An air duct in a floor cleaner is an open tray, screwed up against the smooth underside of the roof. Air must not leak in over its rim, or suction at the floor is lost. Design what closes that joint.

The gap between rim and roof is 1.3 mm. The rim is 1.6 to 1.9 mm wide. The tray's outer corners at its foot, from the fan's axis in mm with their radii, are (−19, −19) R17, (17, −19) R15, (30, 37) R20, (53, 57) R8, (53, 77.3) R3 and (−19, 77.3) R3; from there up to the rim its walls lean in by 0.2 mm. The tray is 12.4 mm deep inside. Moulded parts vary by a few tenths, and the joint must take that up. It has to be in place on the roof before the tray goes on. Dry, filtered air; 50,000 a year.

A narrow ring that follows a rim less than 2 mm wide would be limp and hard to place. I cut a full sheet instead: it covers the whole tray, and the rim finds foam wherever it lands. It costs no more stock, since the middle of a ring would be scrap.

The foam is soft, 2 mm thick and closed-cell, since open cells would let air through even when squeezed. In a 1.3 mm gap it is squeezed by 35%, enough to seal when the parts vary by a few tenths. Inside the tray it hangs free and takes only 0.7 mm of the 12.4 mm depth.

The outline stands about 1 mm outside the rim for small errors in placing. It has no holes, so one plain die cuts it, and tape on the back holds it to the roof.

The part in FreeCAD (millimetres):

```python
"""Duct seal. Foam sheet under the roof, which closes the duct.

The origin is not the fan's axis, which stands at FAN_AT. The upper face, at z = 2, is taped to the roof.
"""

from math import sin, tan

import FreeCAD as App
import Part
from FreeCAD import Vector

FAN_AT = (-18, -21)
DUCT_END = 56.3


def outline(*corners):
    """A face through corners (x, y) or (x, y, radius)."""
    points, runs = [Vector(c[0], c[1], 0) for c in corners], []
    for k, c in enumerate(corners):
        p = points[k]
        a = (points[k - 1] - p).normalize()
        b = (points[(k + 1) % len(points)] - p).normalize()
        if len(c) > 2 and c[2]:
            half = a.getAngle(b) / 2
            middle = (a + b).normalize()
            runs.append([p + a * (c[2] / tan(half)), p + middle * (c[2] / sin(half) - c[2]), p + b * (c[2] / tan(half))])
        else:
            runs.append([p])
    edges = []
    for run, following in zip(runs, runs[1:] + runs[:1]):
        if len(run) == 3:
            edges.append(Part.Arc(*run).toShape())
        if (run[-1] - following[0]).Length > 1e-6:
            edges.append(Part.LineSegment(run[-1], following[0]).toShape())
    return Part.Face(Part.Wire(edges))


DUCT_SEAL_T = 2


def duct_corners(g):
    x, y = FAN_AT
    return [(x - 19 - g, y - 19 - g, 17 + g), (x + 17 + g, y - 19 - g, 15 + g), (12 + g, 16 - g / 2, 20), (35 + g, 36 - g / 2, 8 + g), (35 + g, DUCT_END + g, 3 + g), (-37 - g, DUCT_END + g, 3 + g)]


seal = outline(*duct_corners(0.8)).extrude(Vector(0, 0, DUCT_SEAL_T))

result = seal
Part.show(result)
```
